Inside a robot's elbow a motor drives the forearm's roll axis by a toothed belt. It needs a mount that goes in and comes out through a lid above.

Datum: the roll axis, with x = 0 at a shoulder in the housing; y across, z up.

- Motor: 2.9 kg, 80 mm flange facing +x at x −35, centre y 26, z 71.6. Pilot Ø70, M5 holes on Ø90 at 45°.
- Belt: 15 mm wide, centred on x −16.5. The pulley's flanges are Ø51. Peak pull 300 N.
- Two ledges at z 88, below the shoulder, with M6 threads at x −12, y −37 and 63. Each ledge is 18 mm wide, centred on its thread, and runs from x −24 to the shoulder. From y 66 on, the shoulder curves in at radius 8.5.
- The centre distance must adjust by ±1 mm, and the motor must stay square to the belt.
- The lid's underside is at z 119.5, over an opening from x −165 to 9 and y −75 to 75. All adjustment is done from above.
- 300 a year.

Tools reach the mount only from above, so it hangs from a horizontal leg on the two ledges. The motor bolts to a 7 mm web below. Both are milled from one block of 6061-T6, which keeps them square and leaves no joint between them to slip under the 300 N pull.

The leg is 22 mm deep and runs along the housing's shoulder, which guides it. Slots 6.6 mm wide allow it ±3 mm across. The belt lies at 70° to that motion, so 3 mm changes the centre distance by 3 × cos 70° = 1.0 mm.

Toward +y, the way that tightens the belt, the leg's corner nears the shoulder's rounded end. With a 6 mm cut it would run onto it, which at 3 mm would push the leg 0.5 mm out of line. The corner is therefore cut by 9 mm: the leg's straight edge ends at y 63, and 3 mm takes it to y 66, where the curve only begins.

The same way needs a change to the housing. The pulley's flange reaches to y 51.6 and meets the ledge at y 54 after 2.4 mm, which gives only 2.4 × cos 70° = 0.8 mm. As the housing stands, the mount misses the 1 mm needed. Before the mount is made, that ledge's inner side must be milled back to y 56, which the housing's designer is asked to do. The flange then clears it by 1.4 mm at the full 3 mm, and the M6 thread keeps 4 mm of metal on that side.

A Ø70 seat, 4 mm deep, centres the motor. A Ø62 pocket beyond it clears the pulley's flanges by 5 mm. The upper motor threads run 10 mm into the leg; the lower two pass through the web. The top at z 110 leaves room for washers and screw heads under the lid.

CAD program (FreeCAD, mm):

```python
"""Motor plate of the roll axis, J4. Here the shoulder is at x = 246 and the roll axis at z = 100."""

import math
import FreeCAD as App
import Part
from FreeCAD import Vector

ELBOW_RISE = 100  # height of the roll axis in this program
LEAD_IN = 0.8  # chamfer of seats and spigots
CLEARANCE = {3: 3.4, 4: 4.5, 5: 5.5, 6: 6.6, 8: 9, 10: 11, 12: 13.5, 16: 17.5, 20: 22}
PITCH = {3: 0.5, 4: 0.7, 5: 0.8, 6: 1, 8: 1.25, 10: 1.5, 12: 1.75, 16: 2}


def polar(radius, angle, centre=(0, 0)):
    return centre[0] + radius * math.cos(math.radians(angle)), centre[1] + radius * math.sin(math.radians(angle))


def bolt_circle(d, count, start=0, centre=(0, 0)):
    return [polar(d / 2, start + 360 * k / count, centre) for k in range(count)]


SERVO = {"J4": {"pilot": 70, "bolts": 90, "screw": 5}}
J4_SPOT = (0, ELBOW_RISE)
BELT = {"J4": {"centres": 76.15}}
J4_MOTOR_ANGLE = 70
J4_MOTOR = polar(BELT["J4"]["centres"], J4_MOTOR_ANGLE, J4_SPOT)
J4_PLATE_X, J4_PLATE_T, J4_PLATE_Y, J4_PLATE_Z = 211, 7, (-46, 72), (132, 210)
J4_LEDGE_X, J4_LEDGE_Z, J4_PLATE_BOLTS, J4_SLIDE = 246, 188, [(234, -37), (234, 63)], 6


def prism(points, start, end):
    """A polygon extruded along z."""
    corners = [Vector(x, y, start) for x, y in points]
    return Part.Face(Part.makePolygon(corners + corners[:1])).extrude(Vector(0, 0, end - start))


def bore(d, start, end, spot):
    """A cylinder along x; the spot is (y, z)."""
    return Part.makeCylinder(d / 2, end - start, Vector(start, *spot), Vector(1, 0, 0))


def slot(width, slide, start, end, spot):
    """A slot along y, extruded along z."""
    x, y = spot
    r, h = width / 2, slide / 2
    a, b = Vector(x + r, y - h, start), Vector(x + r, y + h, start)
    c, d = Vector(x - r, y + h, start), Vector(x - r, y - h, start)
    wire = Part.Wire([
        Part.LineSegment(a, b).toShape(),
        Part.Arc(b, Vector(x, y + h + r, start), c).toShape(),
        Part.LineSegment(c, d).toShape(),
        Part.Arc(d, Vector(x, y - h - r, start), a).toShape(),
    ])
    return Part.Face(wire).extrude(Vector(0, 0, end - start))


J4_MOTOR_BOLTS = bolt_circle(SERVO["J4"]["bolts"], 4, 45, J4_MOTOR)


def j4_plate_plans():
    """The web and the leg, seen from the lid."""
    (near, far), web, cut = J4_PLATE_Y, J4_PLATE_X + J4_PLATE_T, 9  # the cut clears the shoulder's rounded end at full slide
    rear = [(J4_PLATE_X, far), (J4_PLATE_X, near)]
    return [*rear, (web, near), (web, far)], [*rear, (J4_LEDGE_X, near), (J4_LEDGE_X, far - cut), (J4_LEDGE_X - cut, far)]


web, leg = j4_plate_plans()
plate = prism(web, J4_PLATE_Z[0], J4_LEDGE_Z).fuse(prism(leg, J4_LEDGE_Z, J4_PLATE_Z[1])).removeSplitter()

# motor seat
pilot = SERVO["J4"]["pilot"]
plate = plate.cut(bore(pilot, J4_PLATE_X, J4_PLATE_X + 4, J4_MOTOR))
plate = plate.cut(Part.makeCone(pilot / 2 + LEAD_IN, pilot / 2, LEAD_IN, Vector(J4_PLATE_X, *J4_MOTOR), Vector(1, 0, 0)))

# pulley room
plate = plate.cut(bore(62, J4_PLATE_X + 4, J4_LEDGE_X + 0.5, J4_MOTOR))

# upper motor screws
screw = SERVO["J4"]["screw"]
for spot in J4_MOTOR_BOLTS[:2]:
    plate = plate.cut(bore(screw, J4_PLATE_X, J4_PLATE_X + 10, spot))
    # the tap drill goes three pitches deeper
    plate = plate.cut(bore(screw - PITCH[screw], J4_PLATE_X, J4_PLATE_X + 10 + 3 * PITCH[screw], spot))

# lower motor screws
for spot in J4_MOTOR_BOLTS[2:]:
    plate = plate.cut(bore(screw, J4_PLATE_X, J4_PLATE_X + J4_PLATE_T, spot))

# slots
for spot in J4_PLATE_BOLTS:
    plate = plate.cut(slot(CLEARANCE[6], J4_SLIDE, J4_LEDGE_Z - 0.5, J4_PLATE_Z[1], spot))

result = plate.removeSplitter()
Part.show(result)
```
